Oil reaches the base of our grapple's cylinder through a steel pipe along its underside. Design the block that turns it into the base cap.

The cap has a flat, 52 mm from the cylinder's axis, with a 14 mm oil way square to it. The flat is 36 mm wide and 24.3 mm long, with a shoulder up to 3 mm high at each end. The cap is 32 mm long, and other welds at both its ends must stay clear. The pipe is 20 mm outside and 14 mm inside. It runs parallel to the cylinder, 19 mm above the flat, and ends at this block. Both joints are welded.

Up to 114 l/min flows out through it when the jaws open, and pressure peaks at 35 MPa. The number is 150 a year, one on each grapple.

Two holes that meet at a right angle make this part, so it can be a piece of S355 flat bar, sawn and drilled from two sides.

It is 24 mm long, which fits between the flat's shoulders and leaves about 4 mm at each end of the cap, and 32 mm wide, which leaves a ledge for welds on the 36 mm flat. The height is 34 mm.

A 14 mm hole rises from the flat and stops 26 mm up, just past the pipe's line, with 8 mm of steel above it. A 13.5 mm hole from the side meets it. At 114 l/min the oil runs at about 13 m/s there, close to its speed in the pipe. The thinnest wall that holds the pressure beside the upright hole is 5 mm. It is thick for its bore, so 35 MPa × (12² + 7²) / (12² − 7²) gives the stress at the hole, about 71 MPa away from the crossing. A socket 20.3 mm wide and 3 mm deep centres the pipe for welding. It leaves a lip of only 2 mm to the upright hole, but the pipe's end backs this lip and the oil presses on both its sides.

The model, in build123d:

```python
"""Base port. Turns the oil from the pipe into the cap, on which it stands with z = 0."""

from build123d import *

FIT_UP = 0.3                                    # play of a tube or plate that is welded into another
PORT_SEAT, PORT_H, PIPE_DROP = 52, 34, 71
GALLERY_D = 14
CROSSING_D = 13.5
BASE_PORT_L = 24
BASE_PORT_W = 32
PIPE_D = 20
PIPE_SOCKET = 3
FROM_ZERO = (Align.CENTER, Align.CENTER, Align.MIN)
TO_ZERO = (Align.CENTER, Align.CENTER, Align.MAX)


def pipe_entry(seat, x, way, depth):
    """The pipe's socket in a port block's face at x, which looks along way, and the drilling behind it."""
    with BuildPart() as entry:
        with Locations(Plane((x, 0, PIPE_DROP - seat), z_dir=(way, 0, 0))):
            Cylinder((PIPE_D + FIT_UP) / 2, PIPE_SOCKET, align=TO_ZERO)
            Cylinder(CROSSING_D / 2, depth, align=TO_ZERO)
    return entry.part


with BuildPart() as block:
    Box(BASE_PORT_L, BASE_PORT_W, PORT_H, align=FROM_ZERO)
    Cylinder(GALLERY_D / 2, PIPE_DROP - PORT_SEAT + GALLERY_D / 2, align=FROM_ZERO, mode=Mode.SUBTRACT)
    add(pipe_entry(PORT_SEAT, BASE_PORT_L / 2, 1, BASE_PORT_L / 2), mode=Mode.SUBTRACT)

result = block.part
```
